A drill gripper hangs from the rod of an upright air cylinder. The rod also passes out through the cylinder's top, and there this part ends the downward stroke.

Requirements, with the rod's upper shoulder as datum:
- Rod: 10 mm across up to the shoulder, then an M8 thread 10 mm long.
- Stroke: exactly 50 mm. With the gripper raised, the cylinder's flat top lies 50 mm below the shoulder; its rod hole is 10.1 mm.
- Force at the stop: 250 N, met at up to 200 mm/s at every drill change.
- It must not work loose or mark the cylinder's aluminium top.
- Dry air with glass dust; no paint that could chip.
- Quantity: 240 a year.

Turned from 303 stainless bar and passivated, this nut needs no coating that could flake under repeated blows.

Its flat underside pulls up against the rod's shoulder, so the stroke is set by the rod and not by how far the nut is turned. It is 18 mm across. On the cylinder's top it bears on a ring from 10.1 to 18 mm: 250 / 174 = 1.4 N/mm², far too little to dent aluminium.

The body is 12 mm high at full diameter, then tapers over 6 mm to 12 mm across. The M8 thread runs right through, and all 10 mm of the rod's thread engage. Threadlocker keeps it in place, since the blows would loosen a dry thread.

Round all over, the nut would give a spanner no hold: it could be neither tightened firmly against the shoulder nor freed from the threadlocker without pliers. It therefore has two flats, 13 mm across, milled from 4 mm above the underside up into the taper, so that the ring that meets the cylinder stays whole. The rod is held at its gripper end while the nut is turned.

The part in CadQuery (millimetres):

```python
"""Stop nut."""

import cadquery as cq

nut = (
    cq.Workplane("XZ")
    .polyline([(4, 0), (9, 0), (9, 12), (6, 18), (4, 18)])
    .close()
    .revolve(360, (0, 0, 0), (0, 1, 0))
)

# two spanner flats, 13 across, above a whole ring
flats = (
    cq.Workplane("XY", origin=(0, 0, 4))
    .pushPoints([(-11.5, 0), (11.5, 0)])
    .box(10, 20, 14, centered=(True, True, False))
)

result = nut.cut(flats)
```
